In a fighting robot a solenoid valve hangs by its threaded inlet from a gas manifold, with the firing line standing on top. This part keeps the valve from turning in that thread.

Datum: the valve's vertical axis, at the top of the floor members. x points to the manifold.
- An upright steel plate faces the valve at x = -64 mm. A 20 mm floor tube lies from x = 16 to 36 mm, its top at the datum. The manifold begins at x = 31 mm.
- The valve's foot is 5 mm above the datum, with M5 threads at x = -14 mm, 11 mm to each side. An 11 mm exhaust opens downward on the axis.
- The inlet thread has a pitch of 1.337 mm. The valve must end upright.
- A pull of 100 N on the line, 120 mm above the inlet, gives 12 N m.

One is needed.

A flat plate bridges the space between upright and tube, so no bend is needed. It is laser-cut from 5 mm S235, which fills the height under the valve's foot, and is welded at both ends.

It measures 92 x 44 mm. One end butts against the upright plate. The other lies 12 mm onto the tube and stops 3 mm short of the manifold.

To stand upright, the valve may have to be turned by up to one full turn, which shifts it by 1.337 mm. The screw holes are therefore slots, 8 x 5.5 mm, lying along that shift. A 14 mm hole leaves the exhaust free.

The two screws are 22 mm apart, so 12 N m pulls on one of them with at most about 550 N, which M5 carries easily.

CAD program (CadQuery, mm):

```python
"""Valve shelf."""

import cadquery as cq

TUBE = 20
FRAME_W = 370
OUTER_X = FRAME_W / 2
INNER_X = OUTER_X - TUBE
CLEAR = {3: 3.4, 4: 4.5, 5: 5.5, 6: 6.6, 8: 9}  # ISO 273 medium
PLATE_T = 5
MANIFOLD_L = 140
RISER_X = -101
SOLENOID_SCREWS = ((-14, -11), (-14, 11))
SHELF_W, SHELF_SLOT, SHELF_EXHAUST_D = 44, 8, 14
SHELF_ENDS = (-INNER_X - RISER_X, -MANIFOLD_L / 2 - 3 - RISER_X)  # from the valve's middle: at the upright plate, and on the floor tube

shelf = (
    cq.Workplane("XY")
    .moveTo(sum(SHELF_ENDS) / 2, 0)
    .rect(SHELF_ENDS[1] - SHELF_ENDS[0], SHELF_W)
    .moveTo(0, 0)
    .circle(SHELF_EXHAUST_D / 2)
    .pushPoints(SOLENOID_SCREWS)
    .slot2D(SHELF_SLOT, CLEAR[5])
    .extrude(PLATE_T)
)

result = shelf
```
